Four times on every craft, a carbon arm tube ends open beside its motor. Close it, and protect it when a tilted landing drives the arm's end into the ground.

Take the tube's axis at the motor mount's end face as datum: x outward along the arm, z up. The tube is 50 mm outside and 46 mm inside, flush with that face. The mount's ring round it is 57 mm outside. The mount offers two M3 threads at 13 mm left and right, z 27. Its deck ends at z 32.

On the rear arms a 10 mm hose leaves the tube and turns down at x 14, with a 5 mm cable at x 6. Both pass below the mount, whose lowest face is at z −41. Water must not stay in the tube. With the craft level, the front tubes fall 5° toward this end; the rear ones rise 5° toward it, and are open at their roots. The same part should fit all four arms. Make 8,000 a year, cheap enough to throw away after a knock.

This is a sacrificial cap, so it should be light, tough and quick to change. Glass-filled nylon, PA6-GF30, moulded with a 2.5 mm wall, does that at 8,000 a year.

A flat flange lies on the mount's end face and carries two 3.4 mm holes above the hollow body. Two M3 screws release it, and their heads stay accessible.

The body steps out twice: a wide part 13 mm deep, and a narrower nose 26 mm deep. The nose takes the knock and gives the hose and cable room to turn down. Its sides taper by 3° and the wide part's by 8°, so the cap pulls straight off its core.

The wide part is round, with the tube's axis as its centre, and measures 60 mm outside and 55 mm inside at its mouth. The mount's ring reaches 28.5 mm from the axis, so the mouth's edge lies 1 mm within it. A mouth with corners 34 mm from the axis would leave four gaps over 5 mm wide beside the ring. Only the top is flat, to leave room for the screws' heads.

A notch 12 mm wide in the underside reaches 21 mm out from the flange. It passes the hose and the cable one behind the other on rear arms, and drains the front tubes, which slope down to it. The rear tubes slope the other way and drain at their roots; there the notch drains only the cap. One moulding therefore fits all four places.

The model, in CadQuery:

```python
"""Bumper. Closes the tube's end, and takes the knock when an arm touches the ground.

The origin lies on the tube's axis in the middle of the motor mount, so the mount's end face is at x 36; x points outward, z up.
"""

from math import radians, tan
import cadquery as cq

SIDES = (1, -1)
WALL = 2.5
CLEARANCE = {3: 3.4, 4: 4.5, 5: 5.5, 6: 6.6}
MOUNT_LENGTH = 72
DECK_Z = 32
BUMPER_SCREW_Y, BUMPER_SCREW_Z = 13, 27


def both_sides(half):
    """The corners of an outline that is alike left and right."""
    return [*half, *[(-y, z) for y, z in reversed(half)]]


BUMPER_FACE = cq.Plane(origin=(MOUNT_LENGTH / 2, 0, 0), xDir=(0, 1, 0), normal=(1, 0, 0))


def raised(corners, inset, height, draft):
    """A block on the bumper's face, its outline inset from the corners; it narrows on its way."""
    outline = cq.Workplane(BUMPER_FACE).polyline(corners).close().val()
    base = outline.offset2D(-inset, "intersection")[0]
    top = outline.offset2D(-inset - height * tan(radians(draft)), "intersection")[0]
    return cq.Workplane(obj=cq.Solid.makeLoft([base, top.translate(cq.Vector(height, 0, 0))], True))


def bumper_body(inset):
    """A wide part, round but for its flat top so that its mouth lies within the mount's ring, and a narrower nose."""
    depth, draft, radius = 13 - inset, 8, 60 / 2 - inset
    cone = cq.Solid.makeCone(
        radius, radius - depth * tan(radians(draft)), depth, BUMPER_FACE.origin, BUMPER_FACE.zDir
    )
    wide = raised(both_sides([(31, -32), (31, 21)]), inset + 0.1, depth, draft).intersect(cq.Workplane(obj=cone))
    nose = raised(both_sides([(13.5, -45), (17, -18), (15, 18)]), inset + 0.1, 26 - inset, 3)
    return wide.union(nose)


def bumper_notch():
    """A drain, and the way out for a nozzle's hose and lead."""
    depth = 21
    narrowing = 2 * depth * tan(radians(3))
    return (
        cq.Workplane(BUMPER_FACE)
        .center(0, -45)
        .rect(12, 10)
        .workplane(offset=depth)
        .rect(12 - narrowing, 10 - narrowing)
        .loft(ruled=True)
    )


flange_corners = both_sides([(20, -36), (33, -5), (33, DECK_Z - 0.5)])
flange_outline = cq.Sketch().polygon([*flange_corners, flange_corners[0]]).vertices().fillet(3)
flange = cq.Workplane(BUMPER_FACE).placeSketch(flange_outline).extrude(WALL, taper=3)

screw_holes = (
    cq.Workplane(BUMPER_FACE)
    .pushPoints([(s * BUMPER_SCREW_Y, BUMPER_SCREW_Z) for s in SIDES])
    .circle(CLEARANCE[3] / 2)
    .extrude(WALL)
)

result = (
    bumper_body(0)
    .union(flange)
    .cut(bumper_body(WALL))
    .cut(bumper_notch())
    .cut(screw_holes)
)
```
